Two upright cheeks on the slewing deck carry the boom's foot pin. They are 15 mm plates and need something between them, near the pin, that keeps them from leaning sideways.

Measure from the foot pin's axis:
- The deck's upper face is 140 mm below, and its front edge is 155 mm behind.
- The cheeks' inner faces are 132 mm apart.
- An 80 mm square tube crosses ahead of the deck, welded to both cheeks. Its axis is 45 mm behind and 120 mm below.
- The boom's heel turns within a radius of 72 mm.
- With the boom fully raised, its back comes down to about 105 mm above the pin's height at 170 mm behind it.

If the slew drive stalls with the tool 1 m from the slew axis, the pin pushes the cheeks sideways with 5 kN. One per machine, twelve a year, painted with the deck and exposed to rubble.

A cheek alone is weak sideways. Half of the 5 kN, acting 155 mm ahead of the deck's edge, bends a 150 mm wide strip of 15 mm plate to about 69 MPa, and it would flex under every slewing jerk. A cross plate welded to both cheeks and to the deck takes the same force as shear in its own plane: 5,000 / (132 × 15) = 2.5 MPa. It braces the cheeks only where it stands, 170 mm behind the pin. Ahead of it the square tube ties them together, and from the tube's top they still bend over the 80 mm up to the pin: 2,500 × 80 / (150 × 15² / 6) = 36 MPa, which S355 bears easily.

So the piece is a plain rectangle of S355, 132 mm wide to fill the gap, 120 mm high and 15 mm thick, like the plates it joins. It stands just behind the deck's front edge, about as near to the pin as the deck allows. Its top stays 20 mm below the pin's height, well under the raised boom. Laser-cut, it needs no bend and no hole.

The part in build123d (millimetres):

```python
"""Turret tie, drawn flat: x across the machine, y up, z toward the pin.

The origin is the middle of the rear face's lower edge, 185 behind the foot pin's axis and 140 below it.
"""

import math
from collections import namedtuple
from build123d import *

def polar(r, angle, about=(0, 0)):
    return about[0] + r * math.cos(math.radians(angle)), about[1] + r * math.sin(math.radians(angle))


def heading(a, b):
    return math.degrees(math.atan2(b[1] - a[1], b[0] - a[0]))


CHEEK = 15
FORK = 66
Lobe = namedtuple("Lobe", "x y r")  # a round end about a centre; a plain (x, y, r) is a corner with that fillet


def outline(corners, mode=Mode.ADD):
    """Draws a contour of straights and arcs. With lobes it runs anticlockwise."""
    count, runs, edges = len(corners), [], []
    for a, b in zip(corners, corners[1:] + corners[:1]):
        ra, rb = (c.r if isinstance(c, Lobe) else 0 for c in (a, b))
        way = heading(a, b) - math.degrees(math.asin((rb - ra) / math.dist(a[:2], b[:2])))
        runs.append([polar(ra, way - 90, a), polar(rb, way - 90, b), way])
    for k, c in enumerate(corners):
        before, after = runs[k - 1], runs[k]
        turn = (after[2] - before[2]) % 360
        if isinstance(c, Lobe):
            middle = polar(c.r, before[2] - 90 + turn / 2, c)
        elif len(c) > 2 and c[2]:
            turn = (turn + 180) % 360 - 180
            back, hand = c[2] * abs(math.tan(math.radians(turn / 2))), math.copysign(90, turn)
            before[1], after[0] = polar(-back, before[2], c), polar(back, after[2], c)
            middle = polar(c[2], before[2] - hand + turn / 2, polar(c[2], before[2] + hand, before[1]))
        else:
            continue
        edges.append(Edge.make_three_point_arc(before[1], middle, after[0]))
    edges += [Edge.make_line(runs[k][0], runs[k][1]) for k in range(count)]
    add(Face(Wire(edges)), mode=mode)


def window(a, b, r, mode=Mode.SUBTRACT):
    outline([(a[0], a[1], r), (b[0], a[1], r), (b[0], b[1], r), (a[0], b[1], r)], mode)


def oblong(a, b, r=0):
    window(a, b, r, Mode.ADD)


width = 2 * FORK
length = 120
thickness = CHEEK

with BuildPart() as p:
    with BuildSketch():
        oblong((-width / 2, 0), (width / 2, length))
    extrude(amount=thickness)

result = p.part
```
